The vacuum motor in a robot cleaner's dock stands upright. This part carries its lower end and keeps its vibration out of the plastic housing.

Heights are from the floor of the housing's pedestal, on the motor's axis.
- Pedestal seat: round, 30.4 mm across at the floor and 30.8 mm at its rim, 8 mm up.
- Motor: a boss 24 mm across, its end face 4 mm up. It widens from 16 mm up. The shaft turns in an 8 mm hole in that face and must stay free.
- Motor mass 0.93 kg, 30,000 rpm, 0.15 N m running and 0.4 N m at the start.
- While it runs, suction lifts the motor against its upper support; this end must not come loose.
- Warm exhaust air surrounds it.
- 200,000 a year.

The motor needs a soft seat below and round its boss, with no loose fit in any direction. A pressed EPDM cup does both and stands the warm air.

Its floor is 4.5 mm thick in a gap of 4 mm. That 0.5 mm of squeeze keeps it in touch when suction lifts the motor. The recess is 23.3 mm across for the 24 mm boss and 5.5 mm deep. The side wall is about 3.7 mm thick where the gap is 3.3 mm, so it is squeezed by roughly a tenth and grips against the starting torque.

The outside widens from 30.6 to 31 mm over its 10 mm height, following the pedestal's taper. The wall stands 2 mm above the pedestal's rim, so the boss can't touch plastic there. A 10 mm hole in the floor keeps rubber away from the shaft's opening.

The part in build123d (millimetres):

```python
"""Lower motor mount. ."""

from build123d import *

def outline(points):
    """A polygon; a third number rounds that corner."""
    with BuildSketch() as sketch:
        with BuildLine():
            Polyline(*(p[:2] for p in points), close=True)
        make_face()
        for x, y, radius in (p for p in points if len(p) > 2):
            fillet(sketch.vertices().sort_by_distance((x, y, 0))[0], radius)
    return sketch.sketch


def turned(profile, at=(0, 0)):
    """A profile of (radius, height) revolved about an upright axis."""
    return Pos(*at) * Solid.revolve(Plane.XZ * outline(profile).face(), 360, Axis.Z)


with BuildPart() as mount:
    add(turned([(5, 0), (15.3, 0), (15.5, 10), (11.65, 10), (11.65, 4.5), (5, 4.5)]))

result = mount.part
```
